- Floor of a benchtop vacuum oven's cabinet, clamped between four casters and the two rails that carry the hot chamber.
- In mm: x from the left side, y back from the control column's face, z from the underside.
- Wall outsides, 1.2 thick: x 0 and 840; y 490; front y −102, stepping to 0 at x 674.
- Service panel stands at z 20 between y 27 and 463, with 4 mm pegs at x 832.5, y 95 and 395.
- Rear opening: x 22 to 652; its cover starts at z 12.
- Casters at x 60 and 614, y −38 and 426: M6 screws, 58 square.
- Chamber slides: M6 at the same x, y 35.2 and 350.
- Chamber feet: M8 at the same x, y 58.2 and 218.2. Front right is fixed; the others, in 12 mm sleeves, grow away from it, 2.2 across and 0.6 back.
- Carries 241 kg loaded; 500 a year.

Most of the weight passes straight through this floor from rail to caster, where 241 × 9.81 / 4 = 591 N arrives on average, so the sheet mainly ties the cabinet together. I laser-cut and fold it from 2 mm steel DC01 and powder-coat it with the welded cabinet.

The four foot holes decide how the chamber grows. The fixed foot gets a 9 mm hole. Its neighbours across and behind get slots of 20 × 13 mm, each laid along that foot's growth: 4 mm free each way for the sleeve, but only 0.5 mm sideways, so the chamber stays in line. The diagonal foot moves both ways and gets a round 20 mm hole.

The right edge folds up 20 mm and in 12 mm as a sill for the service panel. Its two 5 mm peg holes come within 1 mm of the bend, which would distort them, so they are drilled after folding. The back edge turns up 11 mm and leaves a 1 mm gap under the cover.

The part in build123d (millimetres):

```python
"""Base."""

from build123d import *

CAB_W = 840
OVEN_W = 674
FRONT_Y, BACK_Y = -102, 490
MID_X = OVEN_W / 2
SKIN, BASE_T, SEAM = 1.2, 2, 0.2
POST_W = 27
SILL_H = 20
SILL_W = 12
BACK_LIP = 22
BASE_BAND = 11
PANEL_Y = BACK_Y / 2
PANEL_PEG = 150
PEG_IN = 7.5
PEG_HOLE = 5
CASTER_SPREAD, CASTER_Y, CASTER_BOLTS = 277, (-38, 426), 58
AIR_GAP = 15
MOUTH_Y = FRONT_Y + SKIN + AIR_GAP
RIB_Y = (144, 304)
FOOT_W = 36
SLIDE_SCREW_Y = 350
SLEEVE_D = 12
SLEEVE_PLAY = 0.5
SLEEVE_WAY = 20
CLEAR = {3: 3.4, 4: 4.5, 5: 5.5, 6: 6.6, 8: 9}
Z = Vector(0, 0, 1)
UP = (Align.CENTER, Align.CENTER, Align.MIN)


def outline(*corners):
    """A face through corners (x, y) or (x, y, radius)."""
    with BuildSketch() as shape:
        Polygon(*[c[:2] for c in corners], align=None)
        for x, y, radius in (c for c in corners if len(c) > 2):
            fillet(shape.vertices().sort_by_distance((x, y, 0))[0], radius)
    return shape.sketch


def folded(thickness, *points):
    """Section of bent sheet. The points follow one face; the metal lies to their left."""
    points = [Vector(p) for p in points]
    lefts = [Z.cross((b - a).normalized()) for a, b in zip(points, points[1:])]
    near, far = [], []
    for point, before, after in zip(points, [lefts[0], *lefts], [*lefts, lefts[-1]]):
        other = point + (before + after) * (thickness / (1 + before.dot(after)))
        turn = before.cross(after).Z
        radii = ((), ()) if abs(turn) < 1e-6 else ((2 * thickness,), (thickness,))[:: 1 if turn > 0 else -1]
        near.append((point.X, point.Y, *radii[0]))
        far.append((other.X, other.Y, *radii[1]))
    return outline(*near, *far[::-1])


def run(start, end, section):
    """Extrudes a section along a level edge; the section's x points to the left of the edge, its y up."""
    way = Vector(end) - Vector(start)
    extrude(Plane(start, x_dir=Z.cross(way), z_dir=way) * section, amount=way.length, dir=way.normalized())


def block(xs, ys, zs, mode=Mode.ADD):
    """A box between two values on each axis."""
    with Locations(tuple(sum(span) / 2 for span in (xs, ys, zs))):
        Box(*[abs(b - a) for a, b in (xs, ys, zs)], mode=mode)


def bores(diameter, points, span, plane=Plane.XY, mode=Mode.SUBTRACT):
    """Round holes, or bosses, at points of a plane, between two heights over it."""
    with Locations(*[plane.location * Pos(u, v, min(span)) for u, v in points]):
        Cylinder(diameter / 2, abs(span[1] - span[0]), align=UP, mode=mode)


def grid(width, height, centre=(0, 0)):
    """The four corners of a rectangle."""
    return [(centre[0] + a * width / 2, centre[1] + b * height / 2) for b in (-1, 1) for a in (-1, 1)]


CASTERS = [(MID_X + s * CASTER_SPREAD, y) for y in CASTER_Y for s in (-1, 1)]
PEGS = [(CAB_W - PEG_IN, PANEL_Y + s * PANEL_PEG) for s in (-1, 1)]
CASTER_HOLES = [p for caster in CASTERS for p in grid(CASTER_BOLTS, CASTER_BOLTS, caster)]
LEG_HOLES = [(MID_X + s * CASTER_SPREAD, MOUTH_Y + y) for y in RIB_Y for s in (-1, 1)]
FIXED_FOOT = LEG_HOLES[1]  # front right
SLIDE_STOP_Y = FIXED_FOOT[1] - FOOT_W / 2 - 5
SLIDE_STOPS, SLIDE_SCREWS = [[(MID_X + s * CASTER_SPREAD, y) for s in (-1, 1)] for y in (SLIDE_STOP_Y, SLIDE_SCREW_Y)]


def deck(thickness, band):
    """The floor with its back edge turned up: it lies inside the walls, with room for the bends at the right side and the back. Returns the ends of the sill's edge."""
    left, step, right, front, back = SKIN, OVEN_W - SKIN, CAB_W - SKIN, FRONT_Y + SKIN, BACK_Y - SKIN
    plan = outline((left, front, 2), (step, front, 2), (step, SKIN), (right, SKIN, 2), (right, back, 2), (left, back, 2))
    extrude(plan, amount=thickness)
    bend, post = 2 * thickness, POST_W - 2 * SKIN + SEAM
    block((CAB_W - bend - 1, CAB_W), (post - thickness, BACK_Y - post + thickness), (0, thickness), Mode.SUBTRACT)
    block((BACK_LIP + SEAM - thickness, OVEN_W - BACK_LIP - SEAM + thickness), (BACK_Y - bend - 1, BACK_Y), (0, thickness), Mode.SUBTRACT)
    run((OVEN_W - BACK_LIP - SEAM, BACK_Y), (BACK_LIP + SEAM, BACK_Y), folded(thickness, (0, band), (0, 0), (bend + 1, 0)))
    return (CAB_W, post), (CAB_W, BACK_Y - post)


with BuildPart() as part:
    run(*deck(BASE_T, BASE_BAND), folded(BASE_T, (SILL_W, SILL_H), (0, SILL_H), (0, 0), (2 * BASE_T + 1, 0)))  # sill
    bores(PEG_HOLE, PEGS, (SILL_H - BASE_T, SILL_H))  # for the service panel's pegs
    bores(CLEAR[6], CASTER_HOLES + SLIDE_STOPS + SLIDE_SCREWS, (0, BASE_T))
    beside, _, across, behind = LEG_HOLES  # the hot chamber grows away from its fixed foot
    bores(CLEAR[8], [FIXED_FOOT], (0, BASE_T))
    bores(SLEEVE_WAY, [across], (0, BASE_T))
    with BuildSketch() as ways:
        for hole, angle in ((beside, 0), (behind, 90)):
            with Locations(hole):
                SlotOverall(SLEEVE_WAY, SLEEVE_D + 2 * SLEEVE_PLAY, angle)
    extrude(ways.sketch, amount=BASE_T, mode=Mode.SUBTRACT)

result = part.part
```
